- Carries a spray nozzle's rod under each motor of a drone.
- It is held against a flat pad by four M4 screws on a rectangle of 40 × 28 mm. The pad is about 51 × 38 mm and hollow behind its middle.
- The rod has a 19.5 mm neck, which goes up through the centre of the rectangle and is held by a nut in the hollow.
- Crop may catch the rod and pull it sideways, in any direction, with 20 N at 300 mm below the plate.
- Spray chemicals and daily hosing; crews unscrew it by hand in the field, so no sharp edges.
- 4,000 a year.

The rod's pull is the load that counts: 20 N × 0.3 m = 6 N m, bending the plate round its central hole. A flat plate can take that if it is thick enough, and needs no mould or bend.

It measures 62 × 46 mm with a 20 mm hole for the neck. The weakest section runs across the hole, where 26 mm of metal is left; half the moment goes to either side of it. At 3 mm thick it sees 77 MPa. At 2 mm it would see 173 MPa, close to the 193 MPa at which 5052-H32 yields.

5052 stands up well to wet chemicals, and anodising adds to that. The laser cuts outline and holes in one go. Corners of 4 mm radius and tumbling take the edge off for bare hands. The screw holes are 4.5 mm, so the plate drops onto its threads without fitting.

The model, in CadQuery:

```python
"""Nozzle plate. The origin is on the motor's axis, so the centre of the screws' rectangle lies at x = 10. The face on the pad is z = 0, and z points down."""

import cadquery as cq

PAD_X = 10
NOZZLE_PLATE = (62, 46, 3)
NOZZLE_SCREWS = [(PAD_X + i * 20, j * 14) for i in (-1, 1) for j in (-1, 1)]

mount = (
    cq.Workplane("XY")
    .center(PAD_X, 0)
    .rect(*NOZZLE_PLATE[:2])
    .extrude(NOZZLE_PLATE[2])
    .edges("|Z")
    .fillet(4)
)
mount = mount.cut(cq.Workplane("XY").pushPoints(NOZZLE_SCREWS).circle(4.5 / 2).extrude(NOZZLE_PLATE[2]))
mount = mount.cut(cq.Workplane("XY").center(PAD_X, 0).circle(20 / 2).extrude(NOZZLE_PLATE[2]))  # for the nozzle rod

result = mount
```
